Design the bearing for the slow pivots that carry a grinding head. It sits in a 36 mm bore through a 25 mm steel plate and turns on a fixed steel journal of 29.95 mm. The plate's face stands 5 mm from a fixed steel face, and the bearing must also keep these two apart, with 1 mm of side play for welding tolerances. Radial load reaches 6 kN if the lift pulls against a stuck head, and 18 kN at rest if a lock pin close to the pivot has to hold the raised head alone. Motion is a 49 degree swing now and then, and ±3 degrees while grinding. Abrasive concrete dust is all around. The yearly need is 600.

Slow swings under load in dust suit a solid bronze bush better than a rolling bearing. At 600 a year it is turned from phosphor bronze without special tools.

The seat is 36.04 mm, a press fit in the 36 mm bore. Pressing closes the bush by about as much as the seat is tight, so the bore is turned to 30.04 mm. It ends near 30.00 mm and leaves 0.05 mm on the journal.

A 46 mm flange, 4 mm thick, fills the 5 mm gap except for the 1 mm of side play, and it takes side thrust on bronze. The sleeve is 24.5 mm long, so it stays 0.5 mm inside the plate. Between its chamfers the bore bears on 27.5 mm: 6,000 / (30 × 27.5) = 7.3 MPa in motion, and 22 MPa at rest under 18 kN, which phosphor bronze bears. The chamfers ease both pressing in and fitting the pin.

Phosphor bronze needs grease, and fresh grease also pushes the dust out; dry, the bore and the journal would soon wear. So a 4 mm hole goes through the wall at half the plate's thickness, into a groove along the bore, 1 mm deep and 7 mm wide, which ends 4 mm short of both ends. A 10 mm cutter that reaches in along the bore mills it. The bush is pressed in with the groove on a side that carries no load, so the loaded side keeps its full 27.5 mm. It is greased with the head on the floor, when the journal carries little and grease can creep all round it.

The plate's designer is asked for a 5 mm drilling from the plate's edge, at half its thickness and on that same side, to meet the hole; its mouth is tapped M6 for a grease nipple.

The model, in FreeCAD:

```python
"""Pivot bush."""

import FreeCAD as App
import Part
from FreeCAD import Vector

ARM_T = 25
PIN_D = 30
BUSH_D, BUSH_FLANGE, SIDE_PLAY = 36, 5, 1  # the play takes up what welding and cutting leave
GREASE_HOLE, GROOVE_DEPTH, GROOVE_STOP, CUTTER_D = 4, 1, 4, 10  # the groove stops short of both ends; its cutter reaches in along the bore


def turned(profile):
    """Revolves (diameter, z) or (diameter, z, chamfer) about z."""
    points, corner = [], [Vector(p[0] / 2, 0, p[1]) for p in profile]
    for k, (d, z, *bevel) in enumerate(profile):
        if bevel:
            for near in (corner[k - 1], corner[(k + 1) % len(corner)]):
                points.append(corner[k] + (near - corner[k]).normalize() * bevel[0])
        else:
            points.append(corner[k])
    face = Part.Face(Part.makePolygon(points + points[:1]))
    return face.revolve(Vector(0, 0, 0), Vector(0, 0, 1), 360)


bore, seat, face = PIN_D + 0.04, BUSH_D + 0.04, SIDE_PLAY - BUSH_FLANGE  # the bore closes by as much as the seat is tight
bush = turned([(bore, face, 0.5), (46, face, 0.5), (46, 0), (seat, 0), (seat, ARM_T - 0.5, 0.5), (bore, ARM_T - 0.5, 0.5)])

# the grease groove, on the side that carries no load, and the hole that feeds it from the plate
low, high, middle = face + GROOVE_STOP, ARM_T - 0.5 - GROOVE_STOP, bore / 2 + GROOVE_DEPTH - CUTTER_D / 2
bush = bush.cut(Part.makeCylinder(CUTTER_D / 2, high - low, Vector(middle, 0, low)))
bush = bush.cut(Part.makeCylinder(GREASE_HOLE / 2, BUSH_D, Vector(0, 0, ARM_T / 2), Vector(1, 0, 0)))

result = bush
Part.show(result)
```
